The traction motor of a stacker turns at 3,000 rpm and must drive a 72-tooth spur wheel of module 2, 20° pressure angle and 20 mm face width, whose axis lies 90 mm away. The motor's shaft is 16 mm in diameter with a 5 mm key, and offers 24 mm between a shoulder above and a circlip groove below; the wheel's face begins 1 mm from the groove. The gear runs in GL-5 oil, carries 4.8 N·m steadily and 16 N·m when the brake falls in, and is needed 60 times a year.

A centre distance of 90 mm at module 2 calls for 90 teeth in all, which leaves 18 for this gear and a 4:1 reduction. Eighteen teeth can be hobbed without undercut.

The gear is 24 mm long, so it fills the space between shoulder and circlip and needs no spacers. It also overlaps the wheel's face at both ends.

Braking puts 16 N·m / 18 mm = 890 N on the teeth. Over 20 mm of face that bends a tooth with about 72 MPa, so strength isn't the limit. Wear is, since each tooth here works four times as often as one on the wheel. Case-hardened 16MnCr5 gives hard flanks over a tough core. The keyway leaves about 5 mm of metal under the tooth roots. The bore is ground after hardening, because heat treatment moves it.

The part in CadQuery (millimetres):

```python
"""Motor pinion. z is the height above the ground under the truck: the gear's lower end, at the circlip groove, is z = 255, and its upper end, at the shoulder, z = 279."""

import math
import cadquery as cq

LEAD = 0.5  # lead-in chamfer


def sin(a):
    return math.sin(math.radians(a))


def cos(a):
    return math.cos(math.radians(a))


SPUR_M = 2
MOTOR_TEETH = 18
SPUR_Z, SPUR_W = 256, 20


def gear_outline(plan, module, teeth, backlash):
    """Involute teeth, 20 degrees, one of them on +x."""
    pitch = module * teeth / 2
    base, root, tip = pitch * cos(20), pitch - 1.25 * module, pitch + module
    involute = lambda r: math.degrees(math.sqrt(max(r * r / base**2 - 1, 0)) - math.acos(min(base / r, 1)))
    half = lambda r: 90 / teeth - math.degrees(backlash / 2 / pitch) + involute(pitch) - involute(r)
    start = max(base, root)
    radii = [start + (tip - start) * f for f in (0, 0.1, 0.3, 0.55, 0.8, 1)]
    at = lambda r, a: (r * cos(a), r * sin(a))
    plan = plan.moveTo(*at(root, -half(start)))
    for k in range(teeth):
        mid = k * 360 / teeth
        if root < start:
            plan = plan.lineTo(*at(start, mid - half(start)))
        plan = (
            plan.spline([at(r, mid - half(r)) for r in radii[1:]], includeCurrent=True)
            .threePointArc(at(tip, mid), at(tip, mid + half(tip)))
            .spline([at(r, mid + half(r)) for r in radii[-2::-1]], includeCurrent=True)
        )
        if root < start:
            plan = plan.lineTo(*at(root, mid + half(start)))
        plan = plan.threePointArc(at(root, mid + 180 / teeth), at(root, mid + 360 / teeth - half(start)))
    return plan.close()


SPUR_TOP = SPUR_Z + SPUR_W
BACKLASH = 0.06  # of a module, taken off each gear's teeth
PINION_SPAN = (SPUR_Z - 1, SPUR_TOP + 3)
PINION_W = PINION_SPAN[1] - PINION_SPAN[0]

base_plane = cq.Workplane("XY", origin=(0, 0, PINION_SPAN[0]))

pinion = (
    gear_outline(base_plane, SPUR_M, MOTOR_TEETH, BACKLASH * SPUR_M)
    .extrude(PINION_W)
    .faces(">Z")
    .workplane(origin=(0, 0, PINION_SPAN[1]))
    .hole(16)
    .edges(cq.selectors.RadiusNthSelector(0))
    .chamfer(LEAD)
)
keyway = cq.Workplane("XY", origin=(0, 0, PINION_SPAN[0])).box(10.3, 5, PINION_W, centered=(False, True, False))  # DIN 6885

result = pinion.cut(keyway)
```
